In a chiller's condenser, seven short connectors lead the refrigerant from one copper hairpin tube to the next.

Requirements for the connector:
- It joins two parallel, open tube ends that lie in one plane, with axes 25.4 mm apart.
- Each end has a bore of 6.6 mm, widened to 8.0 mm at the mouth over the first 2 mm; the bore behind is straight.
- A cabinet wall stands 32.8 mm in front of the mouths. The joints are made with the tubes in place.
- The joints are permanent and must stay tight with R134a at 25 bar and about 80 °C.
- 10,500 are needed a year.

This is a plain U whose ends plug into the hairpins. Copper matches the tubes it joins and can be silver-brazed to them; a CNC bender makes it from 6.35 × 0.75 mm tube.

The tube enters the 6.6 mm bores with 0.25 mm of play, which the braze fills. Each end goes in 7 mm, the last 5 mm of it in the straight bore behind the widened mouth. At 25 bar the pressure pushes it out with 2.5 × 31.7 = 79 N, spread over π × 6.35 × 5 = 100 mm² of braze in that bore, or 0.8 MPa.

The radius of 12.7 mm follows from the 25.4 mm spacing. It is two tube diameters, gentle enough to bend without a kink. Between mouth and bend 7.3 mm stays straight, so that the bend's slight oval does not reach the joint and the torch gets all round it. The U then stands out 23.2 mm, 9.6 mm short of the cabinet wall.

In the tube wall the pressure causes 2.5 × 4.85 / 1.5 = 8 MPa.

CAD program (CadQuery, mm):

```python
"""Return bend."""

import cadquery as cq

LINE = 6.35
WALL = 0.75
FIN_X = -97
TUBE_PITCH = 25.4
SPIGOT = 7
MOUTH_X, LINE_X, LINE_R = FIN_X - 9, -126, TUBE_PITCH / 2

bend_x = LINE_X - MOUTH_X

run = (
    cq.Workplane("XZ")
    .moveTo(SPIGOT, -LINE_R)
    .lineTo(bend_x + LINE_R, -LINE_R)
    .threePointArc((bend_x, 0), (bend_x + LINE_R, LINE_R))
    .lineTo(SPIGOT, LINE_R)
)

result = (
    cq.Workplane("YZ", origin=(SPIGOT, 0, -LINE_R))
    .circle(LINE / 2)
    .circle(LINE / 2 - WALL)
    .sweep(run)
)
```
